A small gear used in two places in a hand-cranked coil winder, 10,000 a year.

- Both places: a 9.95 mm steel shaft that may be cross-drilled. One end of the gear runs against the frame's side as a thrust face. Distances below are outward from that side.
- On the middle shaft: driven by a 76-tooth plastic gear, module 1, lying 6.3 to 16.3 mm out, at 47.5 mm centres. 400 r/min.
- On the spindle: driven by a 38-tooth steel wheel, module 1, lying 0.15 to 10.15 mm out, at 28.5 mm centres. 800 r/min. A bobbin clamp also pushes on the outer end, and that push must return to the shaft.
- Worst tooth load: 213 N, on the middle shaft.
- On the middle shaft it is fitted by hand with the shaft already in the frame.
- Light oil, indoor air, sometimes damp.

Both centre distances give the same gear: 95 − 76 = 19 teeth and 57 − 38 = 19 teeth. One part therefore serves both shafts, turned end for end.

It has a 10 mm toothed face and an 8 mm hub. On the spindle the teeth face the frame and cover the whole wheel. On the middle shaft the hub faces the frame and carries the teeth out to the plastic gear, where they share 8.15 mm of face.

These gears turn at 400 and 800 r/min, so they are hobbed from C45 steel and blackened. The tooth root sees about 213 / (8.15 × 1 × 0.31) = 84 MPa. The hub is 16 mm across, just under the 16.5 mm root circle, so the hob runs out over it.

A 3 mm cross pin through the middle of the hub takes both torque and clamp push. At 2.0 N m each shear plane carries 201 N, or 28 MPa.

CAD program (build123d, mm):

```python
"""Pinion. The toothed end is at z = 0, the hub's end at z = 18. On the spindle z runs outward from the frame's side, on the middle shaft inward toward it."""

from math import acos, cos, degrees, radians, sin, tan
from build123d import *

def polar(r, angle, at=(0, 0)):
    return at[0] + r * cos(radians(angle)), at[1] + r * sin(radians(angle))


MODULE = 1
PRESSURE_ANGLE = 20
CUT_LASH = 0.06
PINION_Z = 19
BORE = 10
PIN = 3
EDGE = 0.5
GEAR_W, PINION_L, PINION_HUB, PINION_PIN = 10, 18, 16, 14


def outline(*corners):
    """A polygon; a corner (x, y, r) is rounded."""
    with BuildSketch() as sketch:
        Polygon(*[c[:2] for c in corners], align=None)
        for x, y, r in (c for c in corners if len(c) == 3):
            fillet(sketch.vertices().sort_by_distance((x, y, 0))[0], r)
    return sketch.sketch


def turned(*corners):
    """An outline of (radius, z) revolved about z."""
    with BuildPart() as part:
        with BuildSketch(Plane.XZ):
            add(outline(*corners))
        revolve(axis=Axis.Z)
    return part.part


def prism(shape, plane, start, end):
    """A sketch extruded between two distances from a plane."""
    with BuildPart() as part:
        with BuildSketch(plane.offset(start)):
            add(shape)
        extrude(amount=end - start)
    return part.part


def radial(z, angle=0, r=0):
    """A place on a round piece whose z axis points outward."""
    return Rot(0, 0, angle) * Pos(r, 0, z) * Rot(0, 90, 0)


def teeth(z, lash, module=MODULE, tip=None, point=None, only=None):
    """An involute gear's outline with tooth 0 on +x. Only if a point radius is given do the teeth end in a point; here none is."""
    pitch = module * z / 2
    base, root, tip = pitch * cos(radians(PRESSURE_ANGLE)), pitch - 1.25 * module, tip or pitch + module
    roll = lambda r: degrees(tan(acos(base / r)) - acos(base / r))
    flank = lambda r, side: polar(r, side * (90 / z - degrees(lash / 2 / pitch) + roll(pitch) - roll(max(r, base))))
    start = max(base, root - 0.1)
    with BuildSketch() as tooth:
        with BuildLine():
            for side in (-1, 1):
                ThreePointArc(*[flank(r, side) for r in (start, (start + tip) / 2, tip)])
            (Polyline if point else ThreePointArc)(flank(tip, -1), (point or tip, 0), flank(tip, 1))
            Polyline(flank(start, 1), flank(root - 0.5, 1), flank(root - 0.5, -1), flank(start, -1))
        make_face()
    with BuildSketch() as gear:
        Circle(root)
        with Locations(*[Rot(0, 0, 360 * k / z) for k in only or range(z)]):
            add(tooth.sketch)
    return gear.sketch


def bored(bore, *outside):
    """A turned piece with a chamfered bore."""
    b, start, end = bore / 2, outside[0][1], outside[-1][1]
    return turned((b, start + EDGE), (b + EDGE, start), *outside, (b + EDGE, end), (b, end - EDGE))


def pinion_blank():
    r, hub = MODULE * (PINION_Z + 2) / 2, PINION_HUB / 2
    return bored(BORE, (r - EDGE, 0), (r, EDGE), (r, GEAR_W - EDGE), (r - EDGE, GEAR_W), (hub, GEAR_W), (hub, PINION_L - EDGE), (hub - EDGE, PINION_L))


with BuildPart() as pinion:
    add(pinion_blank())
    add(prism(teeth(PINION_Z, CUT_LASH), Plane.XY, 0, PINION_L), mode=Mode.INTERSECT)
    with Locations(radial(PINION_PIN)):
        Cylinder(PIN / 2, 2 * PINION_HUB, mode=Mode.SUBTRACT)

result = pinion.part
```
